We need a hand lever that locks a quadcopter's unfolded arm. From the arm's axis at the joint face, X outward, Z up:

- It turns on a 4 mm pin, 30 mm long, at X −10, Z 35, through a 20 mm wide lug, and opens 55° upward.
- An 8 mm sleeve, 20.36 mm long, sits in it on a countersunk M4 × 30 screw at X 11, Z 36.2. The sleeve pulls a 20 mm wide hook with 400 N.
- Shut, it rests at Z 41.5 on a 4 mm blade, X 71 to 84.
- A 6 mm cross button at X 77.5, Z 33 catches the blade. Its clip and head stop against faces 12 mm either side of the middle. Its 5 mm spring seats 10.7 mm from the middle; a 3 mm tail runs on.
- A screw head on the arm reaches Z 26.7 at X 20.

A rising arm must push a fallen lever aside. Gloved hands, outdoors; 480 a year.

The lever straddles the lug and the hook, so it is a channel open below. I mill it from 6061-T6, profiled and reamed from the side so that its cross holes share one set-up, and anodise it.

The cheeks are 30 mm over their outsides with a 20.4 mm channel. One is countersunk for the sleeve's screw and the other tapped, so tightening clamps the sleeve between them. They end at Z 28.5, clear of the screw head.

The tip reaches X 108, 118 mm from the pivot against 21 mm for the sleeve, a ratio of 5.6 in travel but not in force: shut, the hook's 400 N runs only 0.7 mm over the pivot and holds the lever down. With a friction of 0.2 where the sleeve rubs on the hook, 17 mm from the pivot, and on the pin's 2 mm radius, the tip starts to lift at 400 × (0.7 + 0.2 × (17 + 2)) / 118 = 15 N. At dead centre, 3° up, the sleeve bites 0.049 mm into the hook's rounded face instead of 0.03 mm, so the pull grows to 400 × 0.049 / 0.03 = 650 N, and to pass it the tip needs 650 × 0.2 × (17 + 2) / 118 = 21 N. It thins to a 2 mm lip for the fingers.

The cheeks' fronts slope at 35°, so a rising hook slides under and lifts the lever. Beyond them the beam narrows to the 24 mm that the button needs. A 2.5 mm roof rests on the blade, which enters a 4.6 mm slot. The button's 6 mm bore stops 1.3 mm short of the far face, as a floor for the spring.

The part in CadQuery (millimetres):

```python
"""Lock lever."""

import cadquery as cq

M4 = 4
M3_FREE, M4_FREE = 3.2, 4.2
SMALL_EDGE = 0.3
R_MILL_10 = 5.5
SOCKET_L = 84
LUG_W = 20
LEVER_X = -10
LEVER_Z = 35
LEVER_PIN_D = 4
LEVER_TOP, LEVER_WEB, LEVER_TIP, LEVER_TIP_T = 44, 2.5, 108, 2
CHEEK_W, CHEEK_BACK, CHEEK_FRONT, CHEEK_Z = 30, -18, 23, 28.5
BEAM_W, BEAM_Z = 24, 37
RAMP_FOOT, RAMP_HEAD = 18, 30  # the rising hook slides under this slope and lifts the lever
CHANNEL_W, CHANNEL_END, FLUTE_W, FLUTE_END = LUG_W + 0.4, 21, 16, 65  # under the lever
NOSE_BACK, NOSE_FRONT, NOSE_FLAT, NOSE_Z = 67, 89, 11, 27.5
LOCK_REACH = 21
LOCK_THROW = 0.5  # the lock pin is an eccentric sleeve: turned on its screw, it takes up scatter and wear
LOCK_OVER = 0.7  # the shut pin lies this far over the lever's pivot, 3 degrees past dead centre
SINK_D = 9  # ISO 10642 M4
PIN_PLAY = 0.03
BLADE_L = 13
BLADE_GAP = 4.6
BUTTON_X, BUTTON_Z = SOCKET_L - BLADE_L / 2, 33
BUTTON_D = 6
SPRING_FLOOR = -10.7
WEB_Z = LEVER_TOP - LEVER_WEB  # the shut lever rests here, on the blade
LOCK_X, LOCK_Z = LEVER_X + LOCK_REACH, LEVER_Z + LOCK_OVER
LOCK_SCREW_Z = LOCK_Z + LOCK_THROW


def facing(point):
    """A workplane at point whose normal runs along +Y; a screw's head stands on that side."""
    return cq.Workplane("ZX", origin=point)


def outline(*corners):
    """A polygon, counter-clockwise; a third number rounds that corner."""
    points = [corner[:2] for corner in corners]
    sketch = cq.Sketch().polygon(points + points[:1])
    for x, y, radius in (corner for corner in corners if len(corner) == 3):
        sketch = sketch.reset().vertices(cq.selectors.NearestToPointSelector((x, y, 0))).fillet(radius)
    return sketch.reset()


def pocket(end, width):
    """A milled pocket under the web, with round corners, that stops at end."""
    return (
        cq.Workplane(origin=(end - LEVER_TIP / 2, 0, 0))
        .box(LEVER_TIP, width, WEB_Z, centered=(True, True, False))
        .edges("|Z")
        .fillet(R_MILL_10)
    )


tip_z = LEVER_TOP - LEVER_TIP_T
side = outline(
    (CHEEK_BACK, CHEEK_Z, 3), (RAMP_FOOT, CHEEK_Z, 3), (RAMP_HEAD, BEAM_Z, R_MILL_10),
    (NOSE_BACK, BEAM_Z, R_MILL_10), (BUTTON_X - NOSE_FLAT / 2, NOSE_Z, 5), (BUTTON_X + NOSE_FLAT / 2, NOSE_Z, 5), (NOSE_FRONT, tip_z, R_MILL_10),
    (LEVER_TIP, tip_z, 0.8), (LEVER_TIP, LEVER_TOP, 0.8), (CHEEK_BACK, LEVER_TOP, 1))
part = cq.Workplane("XZ").placeSketch(side).extrude(CHEEK_W / 2, both=True)
part = part.cut(
    cq.Workplane(origin=(CHEEK_FRONT, 0, 0))
    .rarray(1, BEAM_W + CHEEK_W, 1, 2)
    .box(LEVER_TIP, CHEEK_W, 2 * LEVER_TOP, centered=(False, True, False))
)

# channel, flute and blade slot
blade_slot = cq.Workplane(origin=(FLUTE_END, 0, 0)).box(
    LEVER_TIP, BLADE_GAP, WEB_Z, centered=(False, True, False)
)
part = part.cut(pocket(CHANNEL_END, CHANNEL_W).union(pocket(FLUTE_END, FLUTE_W)).union(blade_slot))

part = part.copyWorkplane(facing((LEVER_X, CHEEK_W / 2, LEVER_Z))).cskHole(
    LEVER_PIN_D + PIN_PLAY, LEVER_PIN_D + 2 * SMALL_EDGE, 90, depth=CHEEK_W
)

# countersunk in one cheek, tapped in the other
lock_screw = facing((LOCK_X, CHEEK_W / 2, LOCK_SCREW_Z))
part = part.copyWorkplane(lock_screw).cskHole(M4_FREE, SINK_D, 90, depth=CHEEK_W / 2)
part = part.copyWorkplane(lock_screw).hole(M4, CHEEK_W)

button = facing((BUTTON_X, BEAM_W / 2, BUTTON_Z))
part = part.copyWorkplane(button).cskHole(
    BUTTON_D, BUTTON_D + 2 * SMALL_EDGE, 90, depth=BEAM_W / 2 - SPRING_FLOOR
)
part = part.copyWorkplane(button).hole(M3_FREE, BEAM_W)

result = part
```
